- Carries the optical encoder that reads the chuck's angle in a wafer prealigner; 200 a year.
- Datum: the vertical spindle's axis, at the encoder's flange face, which looks up.
- Encoder: flange 28 mm square, pilot 13 mm across and 1.5 high, M2.5 screws at x, y = (-11, 11) and (11, -11). It must sit within about 0.1 mm of the axis, and find that place again after each belt change.
- Carrier: a flat upright face at y = 21, from x = -14 to 14 and down to 12 below the datum. Two 3 mm dowels stand 3 mm out of it at x = ±9, 2.5 below the datum. M3 threads lie at x = ±9, 8 below.
- The 6 mm spindle and its pulley are already in place. Pulley (37.7 mm) and belt (39 mm across) turn from 5 mm above the datum.
- The encoder weighs 7 g. Everything rises and sinks 20 mm together.

The load is a few grams, so place decides: the encoder has to return to the spindle's axis each time the belt is changed.

I mill an angle from solid 6061-T6 and anodise it. The joint face and the 13 mm bore are cut in one set-up, so the bore's distance from the carrier doesn't depend on re-clamping. The dowel holes are 3.02 mm, which lets the plate slip on and off with 0.01 mm of play either way.

The plate goes up over the spindle's foot and then back onto the dowels. For that it must first stand 3 mm too far forward. The bore leaves (13 - 6) / 2 = 3.5 mm round the spindle, so it passes.

The top is 4 mm thick and clears the pulley by 1 mm. The 4 mm foot points down, because its front face is only 17 mm from the axis and the pulley's radius is 18.8.

The model, in FreeCAD:

```python
"""Encoder plate. The origin lies on the spindle, in the encoder's face. Its foot is dowelled to the lift plate, so that it finds its place again after a belt change."""

import FreeCAD as App
import Part
from FreeCAD import Vector

DOWN = Vector(0, 0, -1)
REAR = Vector(0, 1, 0)
CLEAR = {2: 2.2, 2.5: 2.7, 3: 3.4, 4: 4.5}
DOWEL_D = 3
DOWEL_PLAY = 0.02  # the dowel holes are so much over size, so that the plate slips onto its two dowels
CHUCK_X = 88
RAIL_12 = dict(w=12, h=8, pitch=25, sink=4.5, top=13, gap=3, wide=27, long=34.7, along=15, across=20, deep=3.5)
UPRIGHT_Y = 40
LIFT_PLATE_T = 6
LIFT_PLATE_Y = UPRIGHT_Y - RAIL_12["top"] - LIFT_PLATE_T
LIFT_PLATE_STEP = 40
HOUSING_SCREW_X = 9
ENCODER_FLANGE = (28, 2)
ENCODER_HOLES = 22
ENCODER_Z, ENCODER_PLATE_T, ENCODER_PILOT = 52, 4, (13, 1.5)  # its pilot sits in a reamed bore of its plate, which is dowelled to the same face as the spindle housing
ENCODER_FOOT_SCREW_Z = 44
ENCODER_DOWEL_Z = 49.5


def both(size, middle=0):
    return middle - size / 2, middle + size / 2


ENCODER_SCREWS = [(u, -u) for u in both(ENCODER_HOLES)]
ENCODER_FOOT_X = both(2 * HOUSING_SCREW_X, CHUCK_X)


def block(x, y, z):
    return Part.makeBox(x[1] - x[0], y[1] - y[0], z[1] - z[0], Vector(x[0], y[0], z[0]))


def bore(d, depth, place, way):
    """A hole from a place on a face, way pointing out of the metal."""
    return Part.makeCylinder(d / 2, depth, place, way * -1)


side = ENCODER_FLANGE[0]
plate = block(both(side), (-side / 2, LIFT_PLATE_Y), (0, ENCODER_PLATE_T))
foot = block(both(side), (LIFT_PLATE_Y - ENCODER_PLATE_T, LIFT_PLATE_Y), (LIFT_PLATE_STEP - ENCODER_Z, 0))
plate = plate.fuse(foot).removeSplitter()

holes = [bore(ENCODER_PILOT[0], ENCODER_PLATE_T, Vector(0, 0, 0), DOWN)]
for x, y in ENCODER_SCREWS:
    holes.append(bore(2.5, ENCODER_PLATE_T, Vector(x, y, 0), DOWN))
for d, z in ((DOWEL_D + DOWEL_PLAY, ENCODER_DOWEL_Z), (CLEAR[3], ENCODER_FOOT_SCREW_Z)):
    for x in ENCODER_FOOT_X:
        holes.append(bore(d, ENCODER_PLATE_T, Vector(x - CHUCK_X, LIFT_PLATE_Y, z - ENCODER_Z), REAR))

result = plate.cut(holes)
Part.show(result)
```
